- The moving table of a linear stage: it joins the customer's load to a guide block and to the nut of the drive screw.
- Datum: the screw's axis, midway along the guide block.
- Guide block: top 9 below the axis, 27 wide, 37.3 long over its end screws. Four M3 threads, 3.5 deep, on 20 x 15. Its right side, at 13.5, is the reference.
- Nut: body 12 x 12.5. Flange 2.5 thick, on the end away from the motor, with four M2.5 x 6 screws on an 18 circle at 30 degrees to the horizontal. The nut must find its own centre on the screw.
- Load: seat 8 above the axis, four M3 on 20 x 25, 62.5 N down. Thrust 82.5 N.
- Sensor flag: two M2 x 4 screws on the left side, 1 below the axis, 2.2 and 8.2 from the motor end; the flag is 0.8 thick.
- Length up to 40, so that the stroke of 100 from the home position fits. The motor-end face is a hard stop.
- 2,000 a year.

The height is settled: 8 above the axis and 9 below. What I choose is how everything fits around the nut. I mill the body from 6061-T6 bar, 28 wide and 39 long, and anodise it. At 39 it covers the guide block by 0.85 at each end, so the flat face takes the stop and not the block's end screws.

The bore is 12.6 right through, which gives the nut 0.3 a side to centre itself. It leaves 1.7 mm above and 2.7 below. Both ends carry the nut's four threads, but the nut goes in from the end away from the motor: at the motor end its flange would stand 2.5 proud of the face that takes the stop. The four threads drawn at the motor end therefore hold nothing and should be left out, which saves four tapped holes a piece.

The four block screws stand beside the bore. Counterbores 6 deep leave 11 mm under the heads, so M3 x 14 screws enter the block by 3.0 of its 3.5. The load's threads, 6 deep, also pass beside the bore.

A lip 0.5 wide and 1 high lies against the block's reference side and squares the carriage to the rail. Seat and lip are cut first, and all else from them.

The model, in build123d:

```python
"""Carriage. Origin: half way along, on the screw's axis. Both ends are tapped for the nut's flange, which goes on the +y end, away from the motor; the lip holds both ends square to the rail."""

import math
from build123d import *

PITCH = {1.6: 0.35, 2: 0.4, 2.5: 0.45, 3: 0.5}  # ISO metric coarse
CLEARANCE = {2: 2.4, 2.5: 2.9, 3: 3.4}  # ISO 273 medium
DRILL_POINT = 140
MOUTH = 0.15  # chamfer on tapped holes and counterbores
LEAD_IN = 0.3  # chamfer on the ends of the nut's bore
M3_SINK_D = 6
WIDTH = 28
ROWS = 20  # between the two rows of holes, for the block's screws and for the load
BLOCK_W = 27
BLOCK_PITCH = 15
CARRIAGE_L = 39
CARRIAGE_TOP, CARRIAGE_SEAT = 8, 9  # its top above the screw, and its seat on the block below it
CARRIAGE_H = CARRIAGE_TOP + CARRIAGE_SEAT
LIP_H = 1  # the edge that lies against the block's reference side
CARRIAGE_SINK = 6
LOAD_PITCH, LOAD_THREAD = 25, 6  # the four M3 threads for the load
NUT_BORE = 12.6
NUT_CIRCLE = 18
NUT_ANGLE = 30
NUT_THREAD = 4.2
NUT_HOLES = [(NUT_CIRCLE / 2 * math.cos(math.radians(a)), NUT_CIRCLE / 2 * math.sin(math.radians(a))) for a in (NUT_ANGLE, 180 - NUT_ANGLE, 180 + NUT_ANGLE, -NUT_ANGLE)]
FLAG_SCREWS, FLAG_DROP, FLAG_THREAD = (2.2, 8.2), 1, 3.9  # from the motor end, at -y, and below the axis
DOWN = (Align.CENTER, Align.CENTER, Align.MAX)


def turned(*profile):
    """A solid of revolution about z through (r, z) corners."""
    with BuildPart() as solid:
        with BuildSketch(Plane.XZ):
            with BuildLine():
                Polyline(*profile, close=True)
            make_face()
        revolve(axis=Axis.Z)
    return solid.part


def drill_depth(d, thread):
    """Full-diameter depth of the core hole under a blind thread."""
    return thread + 1.5 * PITCH[d] + 0.05


def point_length(d):
    return d / 2 / math.tan(math.radians(DRILL_POINT / 2))


def tapped_hole(d, thread):
    """A blind thread down from z = 0, with its chamfer, core hole and drill point."""
    core, depth = d - PITCH[d], drill_depth(d, thread)
    return turned((0, 0), (d / 2 + MOUTH, 0), (d / 2, -MOUTH), (d / 2, -thread), (core / 2, -thread), (core / 2, -depth), (0, -depth - point_length(core)))


def plain_hole(d, depth, mouth=MOUTH):
    return turned((0, 0), (d / 2 + mouth, 0), (d / 2, -mouth), (d / 2, -depth), (0, -depth))


def counterbore(sink, depth):
    """Clearance hole and head room for an M3 cap screw, down from z = 0."""
    r, head = CLEARANCE[3] / 2, M3_SINK_D / 2
    return turned((0, 0), (head + MOUTH, 0), (head, -MOUTH), (head, -sink), (r, -sink), (r, -depth), (0, -depth))


def facing(origin, normal):
    """A place on a face, with z along its outward normal."""
    return Plane(origin=origin, z_dir=normal).location


with BuildPart() as carriage:
    with Locations((0, 0, CARRIAGE_TOP)):
        Box(WIDTH, CARRIAGE_L, CARRIAGE_H + LIP_H, align=DOWN)
    with Locations((BLOCK_W / 2, 0, -CARRIAGE_SEAT)):
        Box(WIDTH, CARRIAGE_L, LIP_H, align=(Align.MAX, Align.CENTER, Align.MAX), mode=Mode.SUBTRACT)
    for end in (-1, 1):
        with Locations(facing((0, end * CARRIAGE_L / 2, 0), (0, end, 0))):
            add(plain_hole(NUT_BORE, CARRIAGE_L / 2, LEAD_IN), mode=Mode.SUBTRACT)
        with Locations(*[facing((x, end * CARRIAGE_L / 2, z), (0, end, 0)) for x, z in NUT_HOLES]):
            add(tapped_hole(2.5, NUT_THREAD), mode=Mode.SUBTRACT)
    with Locations((0, 0, CARRIAGE_TOP)):
        with GridLocations(ROWS, BLOCK_PITCH, 2, 2):
            add(counterbore(CARRIAGE_SINK, CARRIAGE_H), mode=Mode.SUBTRACT)
        with GridLocations(ROWS, LOAD_PITCH, 2, 2):
            add(tapped_hole(3, LOAD_THREAD), mode=Mode.SUBTRACT)
    with Locations(*[facing((-WIDTH / 2, y - CARRIAGE_L / 2, -FLAG_DROP), (-1, 0, 0)) for y in FLAG_SCREWS]):
        add(tapped_hole(2, FLAG_THREAD), mode=Mode.SUBTRACT)

result = carriage.part
```
